Two tyres a year for the free-running front wheels of a small car. It rolls on varnished wood at a few metres a second and must leave no marks.

The rim is printed PLA, which softens at about 55 °C. It is 78 mm in diameter and 9 mm wide, with a vee groove round its middle, 4 mm wide and 1 mm deep. Over the tyre the wheel must measure 80 mm. A wheel carries at most 11 N. The car isn't steered, so the tyre should roll easily and must not wander off the rim. We have no production tooling.

Only 1 mm is left between rim and running diameter, too thin for a loose ring that would have to hold by stretch alone. I mould the tread directly onto the wheel instead. Silicone suits this: it can cure cold, so the PLA rim can lie in the mould without softening, and a pale grade should not mark varnish.

The silicone fills the vee groove and forms a rib, which keeps the band from moving sideways. At the rib it is 2 mm thick.

The outside is crowned: 80 mm across in the middle and 79.6 mm at the edges. The wheel therefore touches the floor near its mid-plane first, rather than on one edge. The band is as wide as the rim, 9 mm, and 0.8 mm thick at its edges.

The model, in build123d:

```python
"""Front tread."""

from build123d import *

FRONT_D = 80
TREAD = 1
CROWN = 0.2
WHEEL_W = 9
KEY_W, KEY_DEPTH = 4, 1  # vee groove that keys the tread to the rim


def rim_line(d):
    r, mid = d / 2 - TREAD, WHEEL_W / 2
    return [(r, 0), (r, mid - KEY_W / 2), (r - KEY_DEPTH, mid), (r, mid + KEY_W / 2), (r, WHEEL_W)]


d = FRONT_D

with BuildPart() as band:
    with BuildSketch(Plane.XZ):
        with BuildLine():
            rim = Polyline((d / 2 - CROWN, 0), *rim_line(d), (d / 2 - CROWN, WHEEL_W))
            ThreePointArc(rim @ 1, (d / 2, WHEEL_W / 2), rim @ 0)
        make_face()
    revolve(axis=Axis.Z)

result = band.part
```
